Between a robot's tool changer and the plate that carries its vacuum gripper there must be a rigid link. Faces are 130 mm apart and parallel; the common axis is the datum.

- Above: a 10 mm plate, then the changer, 168 mm across, with six M10 threads on a 125 mm circle, 22 mm deep. Screws can enter only from below.
- Below: a 12 mm aluminium plate with a 152 mm central hole and six 11 mm holes on a 180 mm circle, at the same angles as the upper six. Its screws also come from below.
- Under that plate: a 60 mm tube of the gripper's frame. It crosses the middle of the hole, 46 mm below the plate, and runs midway between two screws of each circle.
- Load: 200 kg hanging, and 1,000 N m of bending when the arm stops hard.
- Every kilogram counts against the arm's payload.
- Room: 230 mm diameter.
- 50 a year.

Both joints are bolt circles on one axis, so the column is a turned tube of 6061 aluminium with its two faces cut true to each other.

Access sets the bore. The upper screws go in through the column's open foot, which is bored to 152 like the lower plate's hole. They must be tightened before the column goes on that plate: four of the six sit only 31 mm from the middle of the frame's tube, whose edge is at 30, so it bars their way afterwards. To reach them again, take the column off the plate. The heads on the 125 mm circle reach out to 141 and leave the driver free. The top is a 15 mm floor with an 80 mm hole.

Outside, 172 mm gives a 10 mm wall. At 1,000 N m that tube sees about 5 MPa; it is there for stiffness.

The lower circle lies outside the tube, so the foot widens to 204 mm. It is 34 mm high, which holds M10 threads 21 mm deep, about twice the screw's diameter as aluminium wants, with metal left above the drilled core.

The model, in build123d:

```python
"""Tool column. z = 0 is the face of the robot's flange, 170 mm above the column's top face."""

import math
from build123d import *

def polar(radius, angle, centre=(0, 0)):
    return centre[0] + radius * math.cos(math.radians(angle)), centre[1] + radius * math.sin(math.radians(angle))


def circle_of(d, count, first=None, centre=(0, 0)):
    """A bolt circle; it begins half a step from the first axis unless told otherwise."""
    return [polar(d / 2, (180 / count if first is None else first) + 360 * k / count, centre) for k in range(count)]


PITCH = {3: 0.5, 4: 0.7, 5: 0.8, 6: 1, 8: 1.25, 10: 1.5, 12: 1.75, 16: 2, 20: 2.5}
CLEAR = {3: 3.4, 4: 4.5, 5: 5.5, 6: 6.6, 8: 9, 10: 11, 12: 13.5, 16: 17.5, 20: 22}
LEAD_IN = 0.5
MIDDLE = [(0, 0)]
TOOL_SCREWS = circle_of(125, 6, 0)
CHANGER_D, CHANGER_Z, OUTRIGGER_T = 168, (-85, -160), 10
TOOL_PLATE_Z = -300
COLUMN_FOOT_SCREWS = circle_of(180, 6, 0)


def spot(axis, u, v, w):
    return Vector({"X": (w, u, v), "Y": (u, w, v), "Z": (u, v, w)}[axis])


def station(axis, w):
    return {"X": Plane.YZ.offset(w), "Y": Plane.XZ.offset(-w), "Z": Plane.XY.offset(w)}[axis]


def boss(d, w0, w1, at=MIDDLE, axis="Z", mode=Mode.ADD):
    with BuildSketch(station(axis, w0)) as rounds:
        with Locations(*at):
            Circle(d / 2)
    extrude(rounds.sketch, w1 - w0, dir=spot(axis, 0, 0, 1), mode=mode)


def hole(d, w0, w1, at=MIDDLE, axis="Z"):
    boss(d, w0, w1, at, axis, Mode.SUBTRACT)


def tap(m, mouth, end, at=MIDDLE, axis="Z"):
    """Blind threads; the core hole runs three pitches further."""
    hole(m, mouth, end, at, axis)
    hole(round(m - PITCH[m], 2), end, end + math.copysign(3 * PITCH[m], end - mouth), at, axis)


def spun(profile, at=(0, 0), axis="Z", mode=Mode.ADD, blend=0):
    """A profile of (radius, w) revolved; blend rounds its gentle corners."""
    along = spot(axis, 0, 0, 1)
    across = spot(axis, 0, 1, 0) if axis == "X" else spot(axis, 1, 0, 0)
    with BuildSketch(Plane(spot(axis, *at, 0), across, across.cross(along))) as half:
        Polygon(*profile, align=None)
        for a, b, c in zip(profile, profile[1:], profile[2:]) if blend else ():
            before, after = Vector(b) - Vector(a), Vector(c) - Vector(b)
            turn = before.get_angle(after)
            if 0.5 < turn < 75 and a[0] and c[0]:
                radius = min(blend, 0.4 * min(before.length, after.length)) / math.tan(math.radians(turn / 2))
                fillet(half.vertices().sort_by_distance((*b, 0))[0], radius)
    revolve(half.sketch.faces(), Axis(spot(axis, *at, 0), along), mode=mode)


def stepped(start, *steps):
    """The line of a stepped shaft or bore: each step is (diameter, where it ends)."""
    ends = [start, *(end for _, end in steps)]
    return [(d / 2, w) for (d, end), begin in zip(steps, ends) for w in (begin, end)]


def turned(outside, inside=None, lead_in=LEAD_IN):
    """A turned body along Z, with a chamfer on each square outer corner."""
    line = outside + (inside or [(0, outside[0][1]), (0, outside[-1][1])])[::-1]
    profile = []
    for a, b, c in zip(line[-1:] + line, line, line[1:] + line[:1]):
        before, after = Vector(b) - Vector(a), Vector(c) - Vector(b)
        if b[0] and before.normalized().cross(after.normalized()).Z > 0.99 and min(before.length, after.length) > 2.5 * lead_in:
            profile += [tuple(Vector(b) - before.normalized() * lead_in)[:2], tuple(Vector(b) + after.normalized() * lead_in)[:2]]
        else:
            profile.append(b)
    spun(profile)


COLUMN_HEAD = CHANGER_Z[1] - OUTRIGGER_T

with BuildPart() as column:
    turned(stepped(TOOL_PLATE_Z, (204, TOOL_PLATE_Z + 34), (CHANGER_D + 4, COLUMN_HEAD)), stepped(TOOL_PLATE_Z, (152, COLUMN_HEAD - 15), (80, COLUMN_HEAD)), 1)
    hole(CLEAR[10], COLUMN_HEAD - 15, COLUMN_HEAD, TOOL_SCREWS)
    tap(10, TOOL_PLATE_Z, TOOL_PLATE_Z + 21, COLUMN_FOOT_SCREWS)

result = column.part
```
